A two-colour LED on a circuit board, deep inside an actuator, tells people outside whether the valve is open or closed. This part brings its light to the cover's outer face.

- Heights are from a flat pad, 9 mm across, on top of the cover.
- Hole through the pad: 4.5 mm wide at the top, 4.3 mm at its lower end, 9.5 mm down.
- The board's face is 65.9 mm down, with the LED straight below the hole. Keep 2 mm free above the board.
- The cover must lift off with nothing to unplug.
- The light should be seen from the side as well as from above.
- The hole must end up watertight (IP67); hosing down, 5 to 50 °C.
- Quantity: 10,000 a year.

An LED in the cover would need a wire and a plug, so the light travels instead. One clear polycarbonate moulding is both rod and lens. Polycarbonate is tough enough for an outside face that gets knocked.

The rod reaches 63.5 mm down and ends 2.4 mm above the board, close over the LED but never touching it. It tapers from 4.4 mm at the top to 3.2 mm at the tip. That is about half a degree of draft, which lets so long a rod leave its mould, and it guides the rod into the hole as it is fitted from above.

The head is 8 mm across and lies on the 9 mm pad. Its flat underside gives a ring almost 2 mm wide for adhesive, which holds the part and seals the hole. The head's 0.8 mm rim carries a dome 2 mm high, which spreads the light to the sides.

The part in OpenSCAD (millimetres):

```openscad
// Light pipe.

$fn = 96;

CROWN_Z = 82;
LENS_R = 4;
PIPE_R = 2.2;
PIPE_END = 17;

LAMP_Z = CROWN_Z - 1.5;

// A spherical cap of height rise on the lens rim
rise = 2;
cap_r = (pow(LENS_R, 2) + pow(rise, 2)) / (2 * rise);
cap_z = 0.8 + rise - cap_r;
rim_angle = acos(LENS_R / cap_r);
cap_steps = 24;

module pipe() {
    rotate_extrude()
        polygon(concat(
            [
                [0, PIPE_END - LAMP_Z],
                [PIPE_R - 0.6, PIPE_END - LAMP_Z],
                [PIPE_R, 0],
                [LENS_R, 0],
                [LENS_R, 0.8]
            ],
            [
                for (i = [1 : cap_steps - 1])
                    let (a = rim_angle + (90 - rim_angle) * i / cap_steps)
                        [cap_r * cos(a), cap_z + cap_r * sin(a)]
            ],
            [[0, 0.8 + rise]]
        ));
}

pipe();
```
